We need the body that gives a cabinet heater's 50 W to still air, fins upright. Depths count forward from the rail's face, x from the centreline.

The heating core is 90 long and 5.5 thick: 18.2 wide, with flanges 25.8 wide and 1.4 thick along its front face. That face must press on metal at depth 35, and a flat spring behind it needs a 0.9 gap.

The plastic carrier's face is at depth 10. Its claws start at x ±16 and leave 2.0 above that face; side walls stand at x ±19 to 20.6, up to depth 15. Between the claws, a ledge along each wall fills x ±18.2 to 19 up to depth 11.5. Guide ribs fill x ±6.6 to 7.8 up to depth 11.5. Two 4.2 mm thread-forming screws enter at x 0 and reach depth 23.2.

Stay within 75 wide, depth 61 and 130 long, and under 300 g. Yearly need: 40,000.

Fins, cavity and screw seat can all share one constant section, so the part is extruded in 6063 and sawn to 111 mm.

Ten fins face forward and six stand on each side. The section's outline of about 0.82 m gives 0.091 m² of surface. Fins are 1.2 mm at their round tips and thicken toward the root, where they carry more heat. Two diagonal arms, 2.8 mm at the root, feed the outer fins.

The T-shaped cavity is 18.7 × 6.4 mm, with a slot 26.4 mm wide for the core's flanges. It guides the core and leaves 0.9 mm behind it for the spring. It is the section's only closed void, which keeps the die simple.

At the back, a channel 3.2 mm wide lets a 4.2 mm screw bite 0.5 mm into each side at any height. Two feet, 1.6 mm thick, reach to x ±17.8 under the claws. The mass is about 264 g.

The part in build123d (millimetres):

```python
"""Profile."""

from math import radians, tan
from build123d import *

WIDTH = 64
HEIGHT = 155
FRONT = 52
PLATE = 10
BOX_H = 44
PROFILE_L = HEIGHT - BOX_H
FIN_TIP, FIN_TAPER, FIN_PITCH, ARM_ROOT, DIE_R = 1.2, 1.1, 6.2, 2.8, 0.5
FAN_ROOTS, OUTER_FIN, CORNER = (1.5, 4.6), 26.5, 30.3
SIDE_FINS = (17.5, 24.7, 31.4, 37.6, 42.8, 47.6)
HUB_W, HUB_FRONT, HUB_WAIST, HUB_BACK = 35.6, 38.2, SIDE_FINS[2], 25.8
LEG_X, CHANNEL_X, FOOT_X, TOE_X, TOE_T = (8.2, 10.8), (1.6, 3.6), (14, 15.6), 17.8, 1.6  # the screws form their thread in the channel
SLOT_W, SLOT_D, CAVITY_W, CAVITY_FRONT, CAVITY_BACK = 26.4, 2.6, 18.7, 35, 28.6
CUT = Mode.SUBTRACT


def about(size, middle=0):
    return middle - size / 2, middle + size / 2


def patch(x, y):
    """A rectangle between two x and two y."""
    return Pos(sum(x) / 2, sum(y) / 2) * Face.make_rect(x[1] - x[0], y[1] - y[0])


def fin(root, tip, thickness=None):
    """A tapered fin with a round tip."""
    run = Vector(tip) - Vector(root)
    half = thickness / 2 if thickness else FIN_TIP / 2 + run.length * tan(radians(FIN_TAPER))
    with BuildSketch() as blade:
        with BuildLine():
            Polyline((run.length, FIN_TIP / 2), (0, half), (0, -half), (run.length, -FIN_TIP / 2))
            CenterArc((run.length, 0), FIN_TIP / 2, -90, 180)
        make_face()
    return Plane(root, x_dir=run, z_dir=(0, 0, 1)) * blade.face()


def profile_section():
    front, side = FRONT - FIN_TIP / 2, (WIDTH - FIN_TIP) / 2
    diagonal = front - CORNER  # the arms run at 45 degrees
    root = HUB_FRONT - 1.5
    with BuildSketch() as section:
        add(patch((0, HUB_W / 2), (HUB_WAIST, HUB_FRONT)))
        add(patch((0, LEG_X[1]), (HUB_BACK, HUB_WAIST)))
        add([patch(x, (PLATE, HUB_BACK)) for x in (LEG_X, CHANNEL_X)])
        add(patch(FOOT_X, (PLATE, SIDE_FINS[0])))
        add(patch((FOOT_X[0], TOE_X), (PLATE, PLATE + TOE_T)))
        add(fin((root - diagonal, root), (CORNER, front), ARM_ROOT))
        add([fin((x, root), ((i + 0.5) * FIN_PITCH, front)) for i, x in enumerate(FAN_ROOTS)])
        add([fin((x, x + diagonal), (x, front)) for x in (2.5 * FIN_PITCH, 3.5 * FIN_PITCH, OUTER_FIN)])
        add([fin((max(depth - diagonal, LEG_X[1] - 1), depth), (side, depth)) for depth in SIDE_FINS])
        mirror(about=Plane.YZ)
        add(patch(about(CAVITY_W), (CAVITY_BACK, CAVITY_FRONT)), mode=CUT)
        add(patch(about(SLOT_W), (CAVITY_FRONT - SLOT_D, CAVITY_FRONT)), mode=CUT)
        fillet([v for v in section.vertices() if abs(v.X) < side - 1 and v.Y < front - 1], DIE_R)
    return section.face()


with BuildPart() as profile:
    extrude(profile_section(), PROFILE_L, dir=(0, 0, 1))

result = profile.part
```
